On a wafer transfer arm, the operator slides a handle along a closed tube; magnets in the handle drag a rod inside. Design the handle's shell.

Datum: its front end, z toward the back. It holds, from front to back, a plastic bearing, magnet, steel ring, magnet and plastic bearing: 23, 20, 10, 20 and 23 long. Bearings are 50.08 across, magnets and ring 49.9. The steel ring must be held fast from outside. A hand-turned M4 screw has to reach the tube through the front bearing at z 12, to park the arm.

When parked, a sensor 8 across lies beside the back end, its axis 32.5 from the tube's, and overlaps the last 4 mm. The shell may be turned to any angle.

The push is about 40 N by hand, in room air. Thirty a year.

The contents add up to 96, so the shell is 96 long with a plain 50 bore. The bearings press in at the ends, the magnets slide, and nothing needs a shoulder.

The magnets must pull inward through the tube, so the shell should not carry their field. Stainless 304 is practically non-magnetic and takes good threads in a thin wall.

At the front the outside is 57: the 3.5 wall gives the M4 parking screw five turns of thread. Behind z 21 it drops to 55. The sensor's flank is 28.5 from the axis, and a 57 shell would rub on it; at 55 there is 1 clear at any angle. The 2.5 wall left there still gives an M2.5 set screw more than five turns. Two of these, at z 48, grip the steel ring.

Both ends are chamfered for the hand. It is turned, then cross-drilled and tapped.

The part in CadQuery (millimetres):

```python
"""Arm sleeve."""

from math import cos, radians, sin
import cadquery as cq


def polar(radius, angle):
    return (radius * cos(radians(angle)), radius * sin(radians(angle)))


SLEEVE_L = 96
SLEEVE_D = 57


def side_plane(angle, distance, z=0):
    """A plane square to the radius at that angle: x runs round the shell, y along its axis, z outward."""
    return cq.Plane(
        origin=(*polar(distance, angle), z),
        xDir=(*polar(1, angle + 90), 0),
        normal=(*polar(1, angle), 0),
    )


THUMB_X = 12
POLE_SCREWS = [side_plane(angle, 25, SLEEVE_L / 2) for angle in (100, 160)]

# (diameter, height) points
profile = [
    (50, 0),
    (SLEEVE_D - 3, 0),
    (SLEEVE_D, 1.5),
    (SLEEVE_D, 20),
    (SLEEVE_D - 2, 21),
    (SLEEVE_D - 2, SLEEVE_L - 1),
    (SLEEVE_D - 4, SLEEVE_L),
    (50, SLEEVE_L),
]

sleeve = (
    cq.Workplane("XZ")
    .polyline([(d / 2, z) for d, z in profile])
    .close()
    .revolve(360, (0, 0, 0), (0, 1, 0))
)
sleeve = sleeve.cut(cq.Workplane("XZ").center(0, THUMB_X).circle(4 / 2).extrude(-30))
for seat in POLE_SCREWS:
    sleeve = sleeve.cut(cq.Workplane(seat).workplane(offset=-1).circle(2.5 / 2).extrude(5))

result = sleeve
```
